We need the plate that joins an air cylinder to its housing. At 10 bar the cylinder pulls away from the housing with 10.5 kN, all through this plate. Positions are from the cylinder's axis.

Behind it is the cylinder's front block, 139.7 mm square. Four 1/2-20 tie rods come through the block at x and y ±52.05 mm and must end inside the plate, because the housing lies flat against its front. The housing has 1/4-20 holes at x ±84.15, y 0 and ±52.05 mm. The four outer bolts carry step washers, 21.5 mm across with 13.9 mm pilots.

A gland in the block has an 85.94 mm shoulder, which air pushes forward with 3.8 kN; the plate must hold it. Its 79.34 mm boss reaches 31.8 mm ahead of the shoulder and must fill the housing's 14 mm deep hole. A water groove in the housing, out to x ±73 and y +67 mm, needs covering. Yearly need: 60.

The cylinder's pull loads the plate in bending. On each side two tie rods pull with 5.25 kN, 32.1 mm inside the line of the bolts, which makes 168 Nm. The weakest section is across the middle, where the 79.4 mm hole leaves 60.3 mm of width. At 15.9 mm thick it sees 168,500 / (60.3 × 15.9² / 6) = 66 MPa, well under the 275 MPa or so at which 6061-T6 yields. It is milled from plate.

The same thickness lets the gland's boss stand 15.9 mm proud, enough to fill the housing's 14 mm hole, and gives the tie rods' threads more than one diameter of depth. They are tapped straight into the plate, so no nut stands between it and the housing.

The central hole is smaller than the gland's shoulder and so traps it. At 193.7 mm wide, the plate keeps the step washers 2 mm inside its edge. Its height matches the block's 139.7 mm, which also covers the top of the water groove. The outer bolt holes are 14.3 mm for the washers' pilots, the middle two 6.8 mm.

The part in CadQuery (millimetres):

```python
"""Mounting plate. Takes the tie rods, traps the front gland and covers the water loop."""

import cadquery as cq

EDGE = 0.5
SQUARE = 139.7
PLATE_T = 15.9
PLATE_W = 193.7
TIE_D = 12.7
TIE_PITCH = 104.1
BOLT_CLEAR = 6.8
BOLT_SPAN = 168.3
STEP_HOLE = 14.3
BOSS_HOLE = 79.4

plate = (
    cq.Workplane("XY")
    .box(PLATE_W, SQUARE, PLATE_T, centered=(True, True, False))
    .faces(">Z").workplane()
    .hole(BOSS_HOLE)
    .faces("|Z").edges().chamfer(EDGE)
)

plate = (
    plate.faces(">Z").workplane(origin=(0, 0, 0))
    .rarray(TIE_PITCH, TIE_PITCH, 2, 2).hole(TIE_D)
    .rarray(BOLT_SPAN, TIE_PITCH, 2, 2).hole(STEP_HOLE)
    .rarray(BOLT_SPAN, 1, 2, 1).hole(BOLT_CLEAR)
)

result = plate
```
